- Joins a refrigerator's painted steel shell to its cold stainless liner, above and below the door opening, and keeps heat from passing between them. Inside 0 °C, outside 30 °C.
- Datum: the inner edge of the shell's 0.8 mm flange, and the flange's front face, on which the door's seal lands. The seal overlaps this part by up to 8 mm.
- The liner's 0.6 mm sheet lies 39.8 to 40.4 mm from that edge. It comes from behind and ends 3 mm behind the front face.
- At each end it meets an upright frame piece at a right angle. One sheet runs round the corner; the liner's laps, two sheets, 1.2 mm together, lie in the uprights, 16 to 31 mm from the corner.
- The shell's side flanges are 711 mm apart.
- Foam rises behind it and must not leak out.
- Wiped with detergent and 70% ethanol.
- Two per cabinet, 3,000 a year.

Heat is the main point. PVC conducts about 0.17 W/m K, so this rail passes 0.17 x 0.0023 x 0.67 / 0.04 x 30 = 0.2 W. The 0.6 mm stainless sheet carried on to the shell would pass about 4.5 W, at 15 W/m K, and could sweat round the door.

The section is constant, so I extrude it and saw both ends at 45 degrees. The front face is 42.5 mm wide and flush with the steel, so the door's seal crosses the joint without a step. An 8 mm lip lies behind the shell's flange and holds back the foam.

The liner's edge enters a 1.2 mm slot from behind. One sheet would need only half of that, but the uprights hold two at the laps, and this way one extrusion serves all four sides. Along this rail 0.6 mm of the slot stays open, and foam could creep round the liner's edge into the cabinet, so tape or sealant must close this joint before foaming. The slot's inner leg reaches back to 12 mm and covers the raw steel edge. Its outer leg stops at 6 mm.

Lip and legs are 1.5 mm thick, the face 2.3 mm. How the PVC stands ethanol is to be tested.

CAD program (build123d, mm):

```python
"""Breaker rail."""

from build123d import *

WIDTH = 787
SKIN = 0.8
LINER = 0.6
RIM = 38
BREAKER_W, BREAKER_T, BREAKER_D = 42.5, 1.5, 12
LINER_FRONT = 2
SIDES = (-1, 1)


def breaker_section():
    """A lip lies behind the shell's flange, and a slot takes the liner's edge with its laps."""
    slot, back = BREAKER_W - BREAKER_T, SKIN + BREAKER_T
    lip = slot - 2 * LINER
    with BuildSketch() as section:
        Polygon((0, 0), (BREAKER_W, 0), (BREAKER_W, BREAKER_D), (slot, BREAKER_D), (slot, LINER_FRONT), (lip, LINER_FRONT),
                (lip, 6), (lip - BREAKER_T, 6), (lip - BREAKER_T, back), (-8, back), (-8, SKIN), (0, SKIN), align=None)
    return section.sketch


section = breaker_section()
length = WIDTH - 2 * RIM

with BuildPart() as part:
    extrude(section, amount=length, both=True)
    for side in SIDES:
        split(bisect_by=Plane((0, 0, side * length / 2), z_dir=(-1, 0, -side)))

result = part.part
```
